A 31 g indoor toy quadcopter needs a top cover that protects its circuit board and holds its 2.3 mm cross axle down. From the axle's middle, with x along it, y forward and z up, the cover meets a lower shell with 1 mm walls at z 0, on an outline 27.4 mm wide from y −20.3 to 22. The two are joined through a 1 mm deck at (0, 18.8) and (±8.8, −16.5). In a hard landing the axle pushes up with 12 N at each flank. The board's top is at z 4.4. At the tail a battery plug 7 mm wide and a switch reaching z 5.8 must stay in reach, and warm air and the light of two LEDs must get out. Blades sweep 36.5 mm discs round x, y = ±20.25, nowhere below z 10.3, and their undersides rise to z 11.5 at the tips. Tools open along one line. Yearly need: 200,000.

The cover must be light, tough and good to look at, so it is moulded in ABS with 1 mm walls. It parts at the seam, and its sides have 1.5 degrees of draft.

Three bosses of 3 mm stand over the joining points, with 1.1 mm pilot holes for 1.4 mm tapping screws, 5 mm long with a 1.1 mm point, which first pass 2 mm of lower shell and deck. The nose boss carries 24 x 16.5 / 35.3 = 11 N in a landing. Over 1.9 mm of full thread that is a shear of about 1.3 MPa.

The notches for the axle are 2.7 mm wide but set 0.2 mm low, so their crowns touch the axle and hold it down. Four ribs reach 1.2 mm below the seam, inside the lower shell's walls, and locate the cover.

A window 9.8 mm wide and 6.1 high leaves plug and switch in reach, and it opens to the rim, so it needs no slide. Four vents let out air and light. The roof falls away toward the flanks and stays about 1.5 mm below the blades. Raised panel, chevrons and fins are styling.

The part in CadQuery (millimetres):

```python
"""Canopy."""

import math
import cadquery as cq

AXLE_D = 2.3
PILOT_D = 1.1
NOSE_SCREW = (0, 18.8)
TAIL_SCREWS = [(8.8, -16.5), (-8.8, -16.5)]
SHELL_SCREWS = [NOSE_SCREW, *TAIL_SCREWS]
SCREW_BOSS_D, PILOT_DEPTH = 3, 5.3
WALL = 1
SEAM = [(0, -18.4), (11.8, -20.3), (12.8, -10), (13.7, 2), (13.6, 10), (11.5, 15.9), (7, 19.2), (3, 21.2), (0, 22)]
SHELL_DRAFT = 1.5
ROOF_X = [0, 3.5, 7, 11, 16]
ROOF = [  # y, heights at ROOF_X
    (-22, (7.4, 7.2, 6.2, 6.0, 5.6)),
    (-14, (8.7, 8.4, 7.3, 6.7, 5.6)),
    (-6, (10.3, 10.0, 8.8, 7.3, 5.0)),
    (2, (11.1, 10.8, 9.9, 8.0, 4.6)),
    (10, (10.6, 10.3, 9.5, 7.8, 4.4)),
    (18, (7.4, 7.1, 6.4, 5.2, 2.8)),
    (26, (2.0, 1.8, 1.3, 0.5, -1.0)),
]
SHOULDER_R = 1.6
WINDOW_WIDTH, WINDOW_HEIGHT = 9.8, 6.1
VENTS = [  # corners of the right-hand pair
    [(1.4, 1.8), (2.9, -3.6), (5.9, -6), (6.3, -4.9), (4.2, -2.8), (3.1, 1.8)],
    [(4.5, -14.6), (5.1, -16.1), (8, -15.9), (7.2, -14.2)],
]
RELIEF = 0.3  # height of the raised panel and the chevrons on the canopy
PANEL = [(0, -11.2), (4, -11.4), (9.8, -7.2), (7.7, -5.6), (5.3, 6.6), (0, 8.2)]
CHEVRONS, CHEVRON_PITCH, CHEVRON_WIDTH, CHEVRON_REACH = 3, 2.2, 1.2, 3.6
FIN_THICK = 0.9
FINS = [(2.9, -18.2, 8.7, -9), (10.7, -19.3, 7.2, -4)]  # on the tail: x, rear end, top, front end
AXLE_NOTCH_D = 2.7
FLANK = SEAM[3][0] - WALL / 2  # middle of the wall where the body is widest
GUIDE_RIBS = [(-6, 12), (5.5, 12.65)]  # y and reach of the ribs that locate the canopy
GUIDE_THICK, GUIDE_DROP = 1, 1.2


def tan(degrees):
    return math.tan(math.radians(degrees))


def plan(half, z, inset=0):
    """A shell's outline at height z, drawn in by inset: hollow tail, two flanks and the nose."""
    ring = [cq.Vector(x, y) for x, y in half] + [cq.Vector(-x, y) for x, y in half[-2:0:-1]]
    points = []
    for before, point, after in zip(ring[-1:] + ring[:-1], ring, ring[1:] + ring[:1]):
        a, b = (cq.Vector(-way.y, way.x).normalized() for way in (point - before, after - point))
        points.append(point + (a + b) * (inset / (1 + a.dot(b))))
    return (
        cq.Workplane("XY", origin=(0, 0, z))
        .moveTo(points[-1].x, points[-1].y)
        .threePointArc(points[0], points[1])
        .spline(points[2:7], includeCurrent=True)
        .spline(points[7:11], includeCurrent=True)
        .spline(points[11:], includeCurrent=True)
        .wire()
        .val()
    )


def canopy_body(inset=0):
    """The solid canopy, or with an inset the room inside it."""
    low, high = -2 * bool(inset), 13
    sections = []
    for y, heights in ROOF:
        right = [(x, z - 1.08 * inset) for x, z in zip(ROOF_X, heights)]
        section = (
            cq.Workplane("XZ", origin=(0, y, 0))
            .spline([(-x, z) for x, z in right[:0:-1]] + right)
            .lineTo(ROOF_X[-1], -5)
            .lineTo(-ROOF_X[-1], -5)
            .close()
        )
        sections.append(section.val())
    roof = cq.Workplane(obj=cq.Solid.makeLoft(sections))
    outlines = [plan(SEAM, z, inset + z * tan(SHELL_DRAFT)) for z in (low, high)]
    body = cq.Workplane(obj=cq.Solid.makeLoft(outlines, True)).intersect(roof)
    return body.faces(">Z").edges().fillet(SHOULDER_R - inset)


def canopy_skin():
    """The solid canopy with its raised panel, its chevrons and the fins on its tail."""
    body = canopy_body()
    relief = cq.Workplane("XY", origin=(0, 0, 5)).polyline(PANEL).close()
    (corner_x, corner_y), (_, tip_y) = PANEL[-2:]
    wing_x, wing_y = CHEVRON_REACH, tip_y + (corner_y - tip_y) * CHEVRON_REACH / corner_x
    for k in range(CHEVRONS):
        tip, wing = tip_y + (k + 1) * CHEVRON_PITCH, wing_y + (k + 1) * CHEVRON_PITCH
        relief = relief.polyline(
            [(0, tip - CHEVRON_WIDTH), (wing_x, wing - CHEVRON_WIDTH), (wing_x, wing), (0, tip)]
        ).close()
    relief = relief.extrude(8).mirror("YZ", union=True).intersect(body.translate((0, 0, RELIEF)))
    skin = body.union(relief)
    for x, rear, top, front in FINS:
        fin = (
            cq.Workplane("YZ", origin=(x - FIN_THICK / 2, 0, 0))
            .polyline([(rear, 4), (front, 4), (front, top), (rear + 0.1, top)])
            .close()
            .extrude(FIN_THICK)
            .edges("|X and >Z")
            .fillet(0.8)
        )
        skin = skin.union(fin).union(fin.mirror("YZ"))
    return skin


def canopy_openings():
    vents = cq.Workplane("XY", origin=(0, 0, 5))
    for corners in VENTS:
        vents = vents.polyline(corners).close()
    vents = vents.extrude(8).edges("|Z").fillet(0.25)
    # for the battery socket and the switch
    bottom, height = (WINDOW_WIDTH + 0.2) / 2, WINDOW_HEIGHT + 1
    top = bottom - height * tan(SHELL_DRAFT)
    window = (
        cq.Workplane("XZ", origin=(0, SEAM[0][1] + 1.6, 0))
        .polyline([(-bottom, -1), (bottom, -1), (top, height - 1), (-top, height - 1)])
        .close()
        .extrude(4)
        .edges("|Y and >Z")
        .chamfer(0.7)
    )
    # their crowns bear on the axle
    notch = (
        cq.Workplane("YZ", origin=(FLANK - 1.5, 0, (AXLE_D - AXLE_NOTCH_D) / 2))
        .circle(AXLE_NOTCH_D / 2)
        .extrude(3)
    )
    return vents.union(vents.mirror("YZ")).union(window).union(notch).union(notch.mirror("YZ"))


def canopy_fittings():
    """Screw bosses with their ties, and the ribs whose ends locate the canopy in the lower shell."""
    height, taper = 11, 0.6
    profile = (
        cq.Sketch()
        .push(SHELL_SCREWS)
        .circle(SCREW_BOSS_D / 2)
        .reset()
        .push([(NOSE_SCREW[0], NOSE_SCREW[1] + 2.5)])
        .rect(GUIDE_THICK, 5)
        .reset()
        .push([(x, y - 2) for x, y in TAIL_SCREWS])
        .rect(GUIDE_THICK, 4)
        .reset()
        .push([(x + math.copysign(2, x), y) for x, y in TAIL_SCREWS])
        .rect(4, GUIDE_THICK)
        .reset()
        .push([(side * (reach + 0.5), y) for y, reach in GUIDE_RIBS for side in (1, -1)])
        .rect(3, GUIDE_THICK)
        .reset()
        .clean()
    )
    solids = []
    for face in profile.faces().vals():
        foot = face.outerWire()
        head = foot.offset2D(height * tan(taper), "intersection")[0].translate(cq.Vector(0, 0, height))
        solids.append(cq.Solid.makeLoft([foot, head]))
    fittings = cq.Workplane(obj=cq.Compound.makeCompound(solids)).intersect(canopy_body(WALL / 2))
    for y, reach in GUIDE_RIBS:
        guide = (
            cq.Workplane("XZ", origin=(0, y + GUIDE_THICK / 2, 0))
            .polyline([
                (reach - 1, 0),
                (reach - 1, -GUIDE_DROP),
                (reach - 0.2, -GUIDE_DROP),
                (reach, -GUIDE_DROP + 0.3),
                (reach, 0),
            ])
            .close()
            .extrude(GUIDE_THICK)
        )
        fittings = fittings.union(guide).union(guide.mirror("YZ"))
    pilots = cq.Workplane("XY").pushPoints(SHELL_SCREWS).circle(PILOT_D / 2).extrude(PILOT_DEPTH)
    return fittings.cut(pilots)


canopy = (
    canopy_skin()
    .cut(canopy_body(WALL))
    .union(canopy_fittings())
    .cut(canopy_openings())
)

result = canopy
```
